In a ball nut, the balls roll one turn round the shaft and must then return to the start of the same turn. This part sits in a window of the nut and guides them back over the shaft's crest. 60,000 a year.

Datum: the radial line from the shaft's axis through the window's centre. It also passes through the middle of the crest.

- Window: 13 × 5.5 mm, round-ended, its length 30° to the circumference, against the groove's lean. The part enters from the bore, 17.2 mm across.
- Nut outside: 28 mm, in a close housing; nothing may stand out.
- Shaft: 16 mm, left-hand lead 5 mm.
- Balls: 3.175 mm on a 16.6 mm circle, greased and unloaded here, pushed by those behind at up to 2,400 rpm.
- Nut groove: two arcs of 1.68 mm radius, shifted 0.06 mm each way. It continues, empty, past both ends of the loop.
- The part must not move outward.

Balls slide and knock through here all the time, so the part is steel. Its S-shaped channel would be slow to mill 60,000 times a year, so it is metal injection moulded in 17-4PH.

The channel lifts the balls 1.4 mm, to centres 9.7 mm from the axis, where they clear the crest by 0.11 mm. Its roof radius is 1.75 mm, which leaves 0.16 mm round the ball. The walls below open by 3°, so the core pulls straight out towards the shaft.

The outline is that of the window less 0.15 mm, with 0.5° draft. The part floats, and the balls line it up. Its back is curved to a 13.5 mm radius, 0.5 mm inside the nut's surface; its underside, at 8.3 mm, clears the shaft by 0.3 mm.

Two round lugs, 3.15 mm in diameter, reach into the empty groove on either side. They bear on its flanks and stop the part going outward, with no screw or glue.

The part in build123d (millimetres):

```python
"""Deflector."""

from math import radians, sin, tan
from build123d import *

LEAD = 5
HAND = -1  # left-hand groove
BALL_CIRCLE = 16.6
BORE_D = 17.2
WINDOW_L, WINDOW_W, WINDOW_SLANT = 13, 5.5, 30
DEFLECTOR_D, DEFLECTOR_PLAY = 27, 0.15  # it floats in its window, and the balls line it up
CROSS_ANGLE, CROSS_LIFT = 36, 1.4  # half the turn in which a ball crosses the crest, and its rise
CHANNEL_R, CHANNEL_WALL, CHANNEL_DRAFT = 1.75, 2, 3
LUG_D, LUG_ANGLE = 3.15, 12  # two lugs seat in the empty stretches of the nut's groove
DRAFT = 0.5  # of the outline, in degrees


def ball_centre(angle):
    """A point of the closed ball circuit, from -180 to 180 degrees about its deflector."""
    across = sin(radians(90 * max(-1, min(1, angle / CROSS_ANGLE))))
    r = BALL_CIRCLE / 2 + CROSS_LIFT * (1 - across**4)
    return Vector(r, 0, HAND * LEAD * (angle / 360 - across / 2)).rotate(Axis.Z, angle)


def return_channel():
    """The S-shaped way over the crest: a round roof on two drafted walls."""
    path = Edge.make_spline([ball_centre(a) for a in range(-54, 55, 3)])
    foot = CHANNEL_R + CHANNEL_WALL * tan(radians(CHANNEL_DRAFT))
    with BuildPart() as channel:
        for t in (i / 20 for i in range(21)):
            with BuildSketch(Plane(path @ t, x_dir=Vector(1, 0, 0).cross(path % t), z_dir=path % t)):
                with BuildLine():
                    ThreePointArc((-CHANNEL_R, 0), (0, CHANNEL_R), (CHANNEL_R, 0))
                    Polyline((CHANNEL_R, 0), (foot, -CHANNEL_WALL), (-foot, -CHANNEL_WALL), (-CHANNEL_R, 0))
                make_face()
        loft()
    return channel.part


def deflector_plug():
    """The deflector's drafted outline, up to its curved back."""
    with BuildPart() as plug:
        with BuildSketch(Plane.YZ.offset(BORE_D / 4)):
            SlotOverall(WINDOW_L - DEFLECTOR_PLAY, WINDOW_W - DEFLECTOR_PLAY, rotation=-HAND * WINDOW_SLANT)
        extrude(amount=DEFLECTOR_D / 2, taper=DRAFT)
        Cylinder(DEFLECTOR_D / 2, WINDOW_L, rotation=(0, 0, 180), mode=Mode.INTERSECT)
    return plug.part


plug, channel = deflector_plug(), return_channel()
lug = Vector(BALL_CIRCLE / 2, 0, HAND * LEAD * (LUG_ANGLE + 180) / 360).rotate(Axis.Z, LUG_ANGLE)
with BuildPart() as deflector:
    add(plug)
    with Locations(lug, lug.rotate(Axis.X, 180)):
        Sphere(LUG_D / 2)
    Cylinder(BALL_CIRCLE / 2, WINDOW_L, rotation=(0, 0, 180), mode=Mode.SUBTRACT)
    add(channel, mode=Mode.SUBTRACT)

result = deflector.part
```
